- Stiffens a coupling housing lengthwise, beside an inspection window in its underside.
- Housing: tube of 286 mm outer radius and 15 mm wall. The window takes 138 mm out of its girth.
- Position: 25° to each side of straight down, between an end wall and a band that are 287.6 mm apart. It is welded to the tube.
- Bolt heads on the end wall begin at radius 322 from the tube's axis.
- A cover over the window reaches 21° from straight down.
- Load: a 540 kg drive hangs on the housing's far end, about 0.9 m from the wall. The housing also holds the drive against its own torque, up to 21 kN m.
- 8 a year.

The drive's weight makes 5.3 kN × 0.9 m = 4.8 kN m, and the tube's section, π × 278² × 15, keeps that near 1.3 MPa. The torque adds 21 kN m / (2 × π × 278² × 15) = 2.9 MPa of shear in the whole tube, and somewhat more beside the window, which is still little for mild steel. The rib is therefore a modest stiffener for the window's edge, and a plain length of flat bar will do.

I saw 25 × 15 mild steel to 287.6 mm, so it runs from wall to band. Standing on edge, 25 mm high, it ends at radius 311 and stays 11 mm below the bolt heads, where a socket still has to go. Its 15 mm thickness matches the tube wall, and about 12 mm remain between rib and cover for the weld.

Two ribs put back 750 mm² of the roughly 2,000 mm² that the window removes.

The part in OpenSCAD (millimetres):

```openscad
// Long neck rib.

$fn = 96;

gasket_gap = 2.4;
flange_s = 675;
casing_flange_t = 40;
end_wall_s = flange_s + casing_flange_t + gasket_gap;
housing_s = end_wall_s + casing_flange_t;
housing_l = 365;
mid_flange_t = 30;
mid_wall_s = housing_s + housing_l + mid_flange_t;
neck_s = mid_wall_s + mid_flange_t;
band_s = 1470;
coupling_rib = [25, 25];
housing_rib_t = 15;
w = coupling_rib[1];
h = housing_rib_t;
length = band_s - neck_s;

module bar() {
    translate([-w / 2, -h / 2, 0])
        cube([w, h, length]);
}

bar();
```
